A steel band in two halves grips a concrete pole. Where the halves meet, each is folded out into a flat ear, and a bolt draws the ears together. The ears would fold under that pull, so each gets two stiffeners, one along each edge. Design the stiffener.

Seen along the pole, from its axis:
- the band is 6 mm thick and 60 mm wide, with an outside radius of 136.2 mm;
- the ear's outer face lies 9 mm from the plane on which the halves meet, and joins the band in a 6 mm inside radius;
- the M16 bolt is 184 mm out, and the ear ends at 208 mm;
- between the ears, round the bolt, lies a packer 40 mm across;
- on one ear's outer face, under the washer, lies the foot of a brace, 5 mm thick. It rises away from the pole at 53° to the ear, ends 24 mm past the bolt, and its edge nearer the pole runs 20 mm from the bolt.

The band's pull at the bolt is 7.5 kN. The bolt, with its 30 mm washer, and the brace must stay free. Welded, then galvanised. Four per transformer, 2,000 a year.

Left alone, the ear would fold: 7.5 kN acts about 48 mm outside the band, which is 360 N m on a section 60 x 6 mm, or some 1,000 MPa. Steel set on edge cures that far more cheaply than a thicker band. With two 6 mm gussets about 50 mm deep at the root, the stress falls to roughly 40 MPa.

The shape follows the load. One edge lies on the ear and the next on the band's curve, with the 6 mm bend between them cut to match. The outer edge is a straight line that would touch the band at 49° round from the ear; the piece is cut off at 38°, so it ends in a blunt edge that can be welded.

Along the ear it reaches 168 mm from the axis. The packer's edge is at 164 mm, so no bare strip of ear is left to bend. At the band's edges, the pair leaves the washer free between them, and clears the brace's end by almost 5 mm.

Plain S235, laser cut and tumbled.

The part in build123d (millimetres):

```python
"""Long ear gusset."""

from math import cos, radians, sin, tan
from build123d import *

TANK_Z = 600
FOOT_H = 80
TIE_Z = 1224
POLE_D = 262
POLE_TAPER = 75
BAND_W, BAND_T, BAND_BEND = 60, 6, 6
EAR_END = 186
GUSSET_REACH = 168
GUSSET_WRAP = 38
GUSSET_TANGENT = 49
BEAM_H = 80
BEAM_TOP = TANK_Z - FOOT_H
BEAM_Z = BEAM_TOP - BEAM_H / 2
LOW_Z = 155  # the brace's foot and the ears of its bands


def polar(r, angle, z=0):
    return Vector(r * cos(radians(angle)), r * sin(radians(angle)), z)


def pole_r(z):
    return round((POLE_D - z / POLE_TAPER) / 2, 1)


def hoop_outline(radius, ears, bend, grow, past):
    with BuildSketch() as outline:
        Circle(radius + grow)
        for turn, gap, end, aside in ears:
            with Locations(Rot(0, 0, turn) * Pos(0, aside)):
                Rectangle(end + past, 2 * (gap + grow), align=(Align.MIN, Align.CENTER))
            fillet(outline.vertices().sort_by_distance(polar(radius, turn))[:1 if aside else 2], bend + past)
    return outline.sketch


PLATFORM_R, LOW_R, UPPER_R = (pole_r(z - BAND_W / 2) for z in (BEAM_Z, LOW_Z, TIE_Z))
radius = LOW_R
gap = BAND_T / 2

with BuildPart() as part:
    with BuildSketch():
        Polygon((0, 0), (GUSSET_REACH, 0), (GUSSET_REACH, GUSSET_REACH * tan(radians(GUSSET_WRAP))), align=None)
        Rectangle(2 * (radius + BAND_T), 4 * radius, rotation=GUSSET_TANGENT, mode=Mode.INTERSECT)
        add(hoop_outline(radius, [(0, gap, EAR_END, 0)], BAND_BEND, BAND_T, 0), mode=Mode.SUBTRACT)
    extrude(amount=BAND_T / 2, both=True)

result = part.part
```
